Every free wheel in a robot's tracks turns on a fixed stub axle that stands out from one side only. Its mount is an aluminium boss, 18 mm deep, with a 12 mm bore. The wheel is 64 wide and runs on two 12 × 24 × 6 bearings, which lie 1 mm inside its faces with a 50 mm spacer between their inner rings. An M6 screw with an 18 mm washer closes the outer end. Wheel and mount must stay at least 2 mm apart.

At worst the belt pulls with 400 N at the wheel's middle. The axle works in water and grit. With ten in each robot, 2,000 are needed a year.

One turned piece can be press spigot, shoulder and bearing seat at once. I choose 303 stainless steel, which turns well and needs only passivating to live in the wet.

The spigot is 12.04 mm in diameter and 16 long, a press fit in the boss. A collar, 17 across and 4 thick, stands on the boss. It stops the inner ring, stays clear of the outer one, and keeps the wheel 3 mm off its mount.

The journal is 11.98, so wheel and bearings slide on by hand. It ends 0.4 mm short of the outer bearing's face. The washer thus clamps rings and spacer against the collar, and never bottoms on the axle.

The worst section is at the boss: 400 N × 35 mm on a 12 mm round gives 82 MPa, about a third of the steel's yield stress.

The model, in CadQuery:

```python
"""Axle. Its collar stands on its mount at z = 0. The wheel slides on, and the hub screw clamps inner rings and spacer against the collar."""

import cadquery as cq

PITCH = {3: 0.5, 4: 0.7, 5: 0.8, 6: 1, 8: 1.25, 12: 1.5, 16: 1.5, 32: 1.5}  # ISO 261; from M12 on they have the fine pitch
PRESS = 0.02
SMALL_BEARING = (12, 24, 6)  # 6901
WHEEL_SPACER, CLAMP_GAP = (16, 12.2, 50), 0.4  # between the inner rings; how short an axle ends under its washer
COLLAR_D, COLLAR_L, SPIGOT_L = 17, 4, 16
JOURNAL_L = WHEEL_SPACER[2] + 2 * SMALL_BEARING[2]


def turned(profile):
    """A body of revolution about z from its half section of (diameter, z)."""
    return (
        cq.Workplane("XZ")
        .polyline([(d / 2, z) for d, z in profile])
        .close()
        .revolve(360, (0, 0, 0), (0, 1, 0))
    )


def drilled_depth(thread, depth):
    return depth + 3 * PITCH[thread]


def blind_thread(thread, depth):
    """The room of a blind tapped hole, from z = 0 down."""
    core, bottom = thread - PITCH[thread], -drilled_depth(thread, depth)
    return turned([(0, 0), (thread, 0), (thread, -depth), (core, -depth), (core, bottom), (0, bottom)])


END_THREAD = 12  # depth of the M6 in the end of axles and shafts
AXLE_D = SMALL_BEARING[0] - 0.02
AXLE_END = COLLAR_L + JOURNAL_L

spigot, end = SMALL_BEARING[0] + 2 * PRESS, AXLE_END - CLAMP_GAP
axle = turned([(0, -SPIGOT_L), (spigot - 1, -SPIGOT_L), (spigot, 0.5 - SPIGOT_L), (spigot, 0), (COLLAR_D, 0), (COLLAR_D, COLLAR_L), (AXLE_D, COLLAR_L),
               (AXLE_D, end - 0.5), (AXLE_D - 1, end), (0, end)])
axle = axle.cut(blind_thread(6, END_THREAD).translate((0, 0, end)))

result = axle
```
